This part carries the magnet ring of a flat motor on its shaft. The motor drives a wearer's hip through an 8 to 1 gear, and the hip must also swing freely when the power is off.

- Shaft: 10 mm k5, with a 3 x 3 x 8 mm parallel key, round-ended, that stands 1.2 mm out of it.
- The shaft's two ball bearings have inner rings 12.9 mm across. Their facing sides must be held 12 mm apart.
- Fixed bosses, 24 mm across, surround both bearings and end 0.2 mm short of those sides.
- The magnet ring has a bore of 54 mm and a lip at one end, which needs a stop 0.6 mm inside one bearing's side.
- Peak torque is 4.8 N m; the rated speed is 900 rpm.
- The drum is covered, but not sealed.
- Yearly need: 200.

Low inertia matters most, because the wearer feels the rotor 8² = 64 times over. The hub is turned from 6061-T6, with bore and rim in one chucking so that the magnets run true.

A collar 12.6 mm across touches both bearings' inner rings and sets their 12 mm distance. The rest is 0.6 mm lower on each side, which clears the fixed bosses and stops the ring's lip. The rim, 53.94 mm across, leaves a thin gap for adhesive.

Six holes of 14.5 mm take out about 29 g. They leave 2.7 mm of rim and 2.5 mm between holes.

The bore is 0.03 mm tight on the shaft. Even if the key took all the torque, its straight flank would press with 960 N / 6 mm² = 160 MPa, under the 276 MPa yield. The keyway is broached between two holes.

CAD program (OpenSCAD, mm):

```openscad
// Rotor hub. z runs along the shaft from the drum's inner face; the bearings' facing sides lie at z = 40.4 and 52.4, and the magnet ring's lip stops at the upper end.

$fn = 180;
eps = 0.01;

LEAD_IN = 0.4;
PRESS = 0.03;
ROTOR_BORE = 10;
ROTOR_W = 5;
JOURNAL_D = ROTOR_BORE + 0.005;
WEB_Z = 34.4;
FRONT_BEARING_Z = WEB_Z + 1;
HUB_Z = FRONT_BEARING_Z + ROTOR_W;
HUB_TOP = 52.4;
HUB_D = 54;
COLLAR_D = 12.6;
HUB_HOLE_D = 14.5;
HUB_HOLE_R = 17;
KEY_W = 3;
KEYWAY_R = 6.4;

HUB_BORE = JOURNAL_D - PRESS;
HUB_R = (HUB_D - 0.06) / 2;
HUB_SECTION = [
    [HUB_BORE / 2 + LEAD_IN, HUB_Z],
    [COLLAR_D / 2, HUB_Z],
    [COLLAR_D / 2, HUB_Z + 0.6],
    [HUB_R - LEAD_IN, HUB_Z + 0.6],
    [HUB_R, HUB_Z + 0.6 + LEAD_IN],
    [HUB_R, HUB_TOP - 0.6 - LEAD_IN],
    [HUB_R - LEAD_IN, HUB_TOP - 0.6],
    [COLLAR_D / 2, HUB_TOP - 0.6],
    [COLLAR_D / 2, HUB_TOP],
    [HUB_BORE / 2, HUB_TOP],
    [HUB_BORE / 2, HUB_Z + LEAD_IN]
];

module hub() {
    difference() {
        rotate_extrude() polygon(HUB_SECTION);

        for (k = [0:5])
            rotate([0, 0, 30 + 60 * k])
                translate([HUB_HOLE_R, 0, HUB_Z - eps])
                    cylinder(d = HUB_HOLE_D, h = HUB_TOP - HUB_Z + 2 * eps);

        translate([0, -KEY_W / 2, HUB_Z - eps])
            cube([KEYWAY_R, KEY_W, HUB_TOP - HUB_Z + 2 * eps]);
    }
}

hub();
```
